- Links the hip joint of a gait trainer to the unit behind the patient's back, on each side. 300 a year.
- Datum: the hip axis; x forward, z up, in the plane of the side.
- At the hip: clamped between two flat faces by four M8 screws at x = ±18, z = 104 and 133.
- At the back: a steel rack, 20 mm square, stands out sideways at x = −205. On the left machine side it sits at z = 107, on the right at z = 147. It has an M5 thread in its rear face and must sit without play fore and aft.
- A bow handle sits behind, on M5 screws from the front at z = 76 and 196.
- Loads: 26 N m of pitching when the patient leans forward, and 150 N lifted at the handle.
- Indoors, wiped with disinfectant.

Stress hardly matters here; the fastenings do. The rack's screw and the handle's screws run edgewise through the plate, in 5.5 mm holes. In 12.7 mm aluminium plate that leaves 3.6 mm on either side of each hole, and this sets the thickness.

Milled from the flat, the bracket is a bar 57 mm high reaching back to an upright post 42 mm wide, which spans the handle's two screws. A window 112 × 25 mm lightens the bar and leaves two strips of 16 mm. Lean and lift together bring about 58 N m to the window's front end, or 9 MPa over the pair of strips taken as one beam. The lift also bends each strip by itself across the window, with 75 N × 56 mm, which adds 8 MPa. The 17 MPa in all are still little for aluminium plate.

The post has a rack window at both heights, so the same plate serves left and right. Each window is 0.4 mm longer than the rack fore and aft, and the screw draws the rack against its rear edge.

No milling cutter can leave a sharp corner. The 2 mm radius of a 4 mm cutter would hold the square rack off the rear edge by 0.7 mm or more, and the window has only 0.4 mm to spare. So each window has a 4 mm hole through the plate, centred on each of its four corners; it is then milled out with a cutter of 4 mm at most. Between the holes, 16.4 mm of the rear edge is left for the rack to bear on.

CAD program (CadQuery, mm):

```python
"""Hip bracket, drawn flat: x forward, y up (the brief's z), z through the plate. The hip axis lies at x = 635, y = 1018."""

import cadquery as cq

CLEAR = {2: 2.4, 3: 3.4, 4: 4.5, 5: 5.5, 6: 6.6, 8: 9, 10: 11, 12: 12.5}  # clearance holes
CLAMP_L = 80
HIP_X = 635
BRACKET_T, BRACKET_BAR, BRACKET_Z, BRACKET_POST, BRACKET_POST_Z = 12.7, 16, (1108, 1165), (405, 447), (1082, 1226)
HIP_SCREWS = [(x, z) for x in (-18, 18) for z in (1122, 1151)]
BOW_Z, BOW_SPAN = 1094, 120
RACK = 20
RACK_PLAY = 0.2
RACK_RELIEF = 4  # holes in the corners of the rack windows, and the largest cutter for these
RACK_Z = 1145
RACK_OFFSET = 20
PACK_BEAM_X = (404, 440)
RACK_X = PACK_BEAM_X[1] - (RACK + RACK_PLAY) / 2


def block(x, y, z, r=0):
    """A box between pairs of coordinates, its edges along z rounded."""
    box = cq.Workplane("XY", origin=(x[0], y[0], z[0])).box(x[1] - x[0], y[1] - y[0], z[1] - z[0], centered=False)
    return box.edges("|Z").fillet(r) if r else box


RACK_LEVELS = (RACK_Z - RACK_OFFSET, RACK_Z + RACK_OFFSET)

(rear, front), (low, high), (foot, top), end = BRACKET_POST, BRACKET_Z, BRACKET_POST_Z, HIP_X + CLAMP_L / 2

post = block((rear, front), (foot, top), (0, BRACKET_T), 3)
arm = block(((rear + front) / 2, end), (low, high), (0, BRACKET_T)).edges("|Z and >X").fillet(8)
bracket = (
    post.union(arm)
    .edges(cq.selectors.NearestToPointSelector((front, low, BRACKET_T / 2)))
    .fillet(8)
    .edges(cq.selectors.NearestToPointSelector((front, high, BRACKET_T / 2)))
    .fillet(12)
)

hip_screws = (
    cq.Workplane("XY")
    .pushPoints([(HIP_X + x, z) for x, z in HIP_SCREWS])
    .circle(CLEAR[8] / 2)
    .extrude(BRACKET_T)
)
bracket = bracket.cut(hip_screws)

# a window for the left or the right rack, which a screw draws against its rear edge
window_centres = [(RACK_X + 0.2, z) for z in RACK_LEVELS]
windows = cq.Workplane("XY").pushPoints(window_centres).rect(RACK + 0.4, RACK + 0.4).extrude(BRACKET_T)
# relief holes, so that no cutter's radius holds the square rack off the rear edge
reliefs = (
    cq.Workplane("XY")
    .pushPoints(window_centres)
    .rect(RACK + 0.4, RACK + 0.4, forConstruction=True)
    .vertices()
    .circle(RACK_RELIEF / 2)
    .extrude(BRACKET_T)
)
bracket = bracket.cut(windows).cut(reliefs)

rack_screws = (
    cq.Workplane("YZ", origin=(rear, 0, 0))
    .pushPoints([(z, BRACKET_T / 2) for z in RACK_LEVELS])
    .circle(CLEAR[5] / 2)
    .extrude(RACK_X - rear)
)
bracket = bracket.cut(rack_screws)

bracket = bracket.cut(block((front + 22, HIP_X - 54), (low + BRACKET_BAR, high - BRACKET_BAR), (0, BRACKET_T), 12))

bow_screws = (
    cq.Workplane("YZ", origin=(rear, 0, 0))
    .pushPoints([(BOW_Z + z, BRACKET_T / 2) for z in (0, BOW_SPAN)])
    .circle(CLEAR[5] / 2)
    .extrude(front - rear)
)
bracket = bracket.cut(bow_screws)

result = bracket
```
